A rover's upper arm is a carbon tube, 40 mm outside and 36 inside. At its top it needs a fitting that holds the elbow's pivot shaft. Measure from the pivot's axis.

The tube's end is at 70 mm, square to the pivot. The shaft is 12 mm, with a 10 mm long flat at its middle, and must not turn in the fitting. The forearm's two plates have their inner faces at ±27 mm along the shaft. Each holds a flanged ball bearing whose flange, 26.5 mm across, stands 1.5 mm inward; its inner ring is 15.8 mm outside. Between the plates, the forearm's roll motor begins 74 mm from the pivot, and the block round it 105 mm; both swing close past the tube.

The joint carries 1.6 kN along the tube and 38 N m of twist about it. Keep it light. Dusty; two a year.

At two a year this is milled from solid 6061-T6: the tube's side first, then each cheek, with the 12 mm pivot bore reamed right through.

The 1.6 kN runs into a 46 mm collar on which the tube's end sits. Twist goes through a 35.9 mm spigot, 30 mm long, glued in the tube. Its glued area is π × 36 × 30 = 3,390 mm², so 38 N m gives 0.6 MPa in the glue. A 4 mm cross pin through tube and spigot fixes the angle and backs the glue up.

The block is 49 mm wide, so each cheek is 1 mm clear of its bearing's flange. Only a 15.5 mm boss on each side reaches out to ±25.5 mm, so it touches the inner rings alone. An M5 set screw bears on the shaft's flat.

Nothing wider than the tube goes beyond 70 mm. The collar's edge there, chamfered 0.5 mm, is √(70² + 22.5²) = 73.5 mm from the pivot's axis, so the roll motor swings past it with only 0.5 mm to spare. Measure the bought motor before milling. A 25 mm hole, 74 mm deep from the spigot's end, saves about 100 g.

The model, in CadQuery:

```python
"""Elbow end, drawn upside down: the pivot's axis is y, through the origin, and the tube lies toward +z."""

import cadquery as cq

EDGE = 0.5  # lead-in chamfer of seats, spigots and shaft ends
DOWEL_HOLE = 3.98
BOND = 0.1
BEARING_FLANGE = 1.5  # of the F6901
FORK = 27  # half the room between the arm's plates
ARM_TUBE_D = 40
ARM_TUBE_BORE = 36
ELBOW_NECK = 70
SPIGOT_L = 30
ELBOW_BLOCK = (54, 50)
ELBOW_COLLAR = 46

END_HALF = FORK - 2.5
ELBOW_BOSS = FORK - BEARING_FLANGE
neck = ELBOW_NECK
collar = ELBOW_COLLAR
block = ELBOW_BLOCK
boss = ELBOW_BOSS
boss_d = 15.5
radius = 19
top = neck + SPIGOT_L
spigot_d = ARM_TUBE_BORE - BOND

end = (
    cq.Workplane("XZ")
    .moveTo(-radius, 0)
    .threePointArc((0, -radius), (radius, 0))
    .lineTo(block[0] / 2, block[1] / 2)
    .lineTo(block[0] / 2, block[1])
    .lineTo(-block[0] / 2, block[1])
    .lineTo(-block[0] / 2, block[1] / 2)
    .close()
    .extrude(END_HALF, both=True)
)

# collar and spigot
turned = (
    cq.Workplane("XZ")
    .polyline([
        (0, block[1] - 2),
        (collar / 2, block[1] - 2),
        (collar / 2, neck - EDGE),
        (collar / 2 - EDGE, neck),
        (spigot_d / 2, neck),
        (spigot_d / 2, top - EDGE),
        (spigot_d / 2 - EDGE, top),
        (0, top),
    ])
    .close()
    .revolve(360, (0, 0), (0, 1))
)
end = end.union(turned)

# pivot boss and its bore
end = end.union(cq.Workplane("XZ").circle(boss_d / 2).extrude(boss, both=True))
end = end.cut(cq.Workplane("XZ").circle(6).extrude(boss + 1, both=True))

# drilled hole that ends in the drill's point
bore = (
    cq.Workplane("XZ")
    .polyline([(0, top), (25 / 2, top), (25 / 2, 26), (0, 26 - 0.3 * 25)])
    .close()
    .revolve(360, (0, 0), (0, 1))
)
end = end.cut(bore)

# cross holes into the pivot bore and through the spigot
end = end.cut(cq.Workplane("YZ", origin=(-radius - 1, 0, 0)).circle(5 / 2).extrude(radius + 1))
end = end.cut(
    cq.Workplane("YZ", origin=(0, 0, neck + SPIGOT_L / 2))
    .circle(DOWEL_HOLE / 2)
    .extrude(ARM_TUBE_D / 2, both=True)
)

result = end
```
